- One half of a clamp that holds a spring holder beside the shank tube of a leg exoskeleton. Two clamps, one above the other, share the work.
- Datum: midway between the two tubes, on the plane through both axes.
- Shank tube and holder are both 30 mm across where they are held, with their axes 19 mm either side of the datum.
- The holder's upper seat is 8.2 mm high; the lower one is 8 mm high and open below. Each lies under a shoulder 30.8 mm across.
- The holder is pushed down with 2400 N at each step, so 1200 N per clamp. It must not slip, even with oil on the tubes.
- A hardened 4 mm pin crosses the shank tube at the clamp's mid-height and stands out 3 mm on each side, square to the datum plane.
- The opposite half has M4 threads 43 mm either side of the datum.
- Eight a year.

The load must not depend on grip, so metal carries it all the way. The holder's shoulder rests on the clamp's top face, and the clamp hangs on the pin. This half has a 4.1 mm hole for its end of the pin. With two ends sharing 1200 N, each bears 600 / (4 × 3) = 50 MPa.

The half is milled from 7075 plate, 8 mm thick, which drops into the upper seat with 0.2 mm to spare. Two half-round saddles of 30 mm lie under arches with 5 mm walls, joined by a hollow of 4 mm radius.

Its joint face stands 0.5 mm back from the plane through the axes. The screws so squeeze the tubes and take out the play before the halves can meet. The ears rise 8 mm above that plane and have 4.5 mm clearance holes, since the threads are in the other half. The profile is the same through the thickness, so one contour cut makes it, and a jig places the holes.

The part in FreeCAD (millimetres):

```python
"""Holder clamp cap."""

import math

import FreeCAD as App
import Part
from FreeCAD import Vector

CLEARANCE = {2.5: 2.9, 3: 3.4, 4: 4.5, 5: 5.5, 6: 6.6, 8: 9}
TUBE_D = 30
ANKLE_LEVER = 38
CLAMP_T = 8
CLAMP_R = 20
CLAMP_EAR = 8
CLAMP_GAP = 0.5
CLAMP_SCREW_X = 24
CLAMP_PIN = (4, 36)
Y = Vector(0, 1, 0)


def sin(a):
    return math.sin(math.radians(a))


def cos(a):
    return math.cos(math.radians(a))


def wrap(*circles):
    """A face whose edge runs anticlockwise round circles (x, y, radius); a negative radius is a hollow, 0 a sharp corner."""
    ways = [math.degrees(math.atan2(b[1] - a[1], b[0] - a[0]) + math.asin((a[2] - b[2]) / math.dist(a[:2], b[:2]))) - 90 for a, b in zip(circles, circles[1:] + circles[:1])]
    runs = []
    for k, (x, y, r) in enumerate(circles):
        start = ways[k - 1]
        turn = (ways[k] - start) % 360 - 360 * (r < 0)
        run = [Vector(x + r * cos(start + f * turn), y + r * sin(start + f * turn), 0) for f in (0, 0.5, 1)]
        runs.append(run if r else run[:1])
    edges = []
    for run, ahead in zip(runs, runs[1:] + runs[:1]):
        if len(run) > 1:
            edges.append(Part.Arc(*run).toShape())
        edges.append(Part.LineSegment(run[-1], ahead[0]).toShape())
    return Part.Face(Part.Wire(edges))


def drilled(at, along, d, depth):
    return Part.makeCylinder(d / 2, depth, Vector(*at), along)


CLAMP_SCREW_XS = [k * (ANKLE_LEVER / 2 + CLAMP_SCREW_X) for k in (-1, 1)]
CLAMP_PIN_HOLE = drilled((-ANKLE_LEVER / 2, CLAMP_R, 0), -Y, CLAMP_PIN[0] + 0.1, CLAMP_R - TUBE_D / 2 + 0.5)
CLAMP_CAP_HOLES = [CLAMP_PIN_HOLE, *[drilled((x, CLAMP_EAR, 0), -Y, CLEARANCE[4], CLAMP_EAR - CLAMP_GAP) for x in CLAMP_SCREW_XS]]

x, end = ANKLE_LEVER / 2, CLAMP_SCREW_XS[1] + 5
profile = wrap((-end, CLAMP_GAP, 0), (end, CLAMP_GAP, 0), (end - 1, CLAMP_EAR - 1, 1), (x + CLAMP_R + 0.5, CLAMP_EAR + 1.6, -1.6), (x, 0, CLAMP_R), (0, 15, -4), (-x, 0, CLAMP_R),
               (-x - CLAMP_R - 0.5, CLAMP_EAR + 1.6, -1.6), (1 - end, CLAMP_EAR - 1, 1))
half = profile.translated(Vector(0, 0, -CLAMP_T / 2)).extrude(Vector(0, 0, CLAMP_T))
tubes = [Part.makeCylinder(TUBE_D / 2, 2 * CLAMP_T, Vector(k * x, 0, -CLAMP_T)) for k in (-1, 1)]
for tool in tubes + CLAMP_CAP_HOLES:
    half = half.cut(tool)

result = half.removeSplitter()
Part.show(result)
```
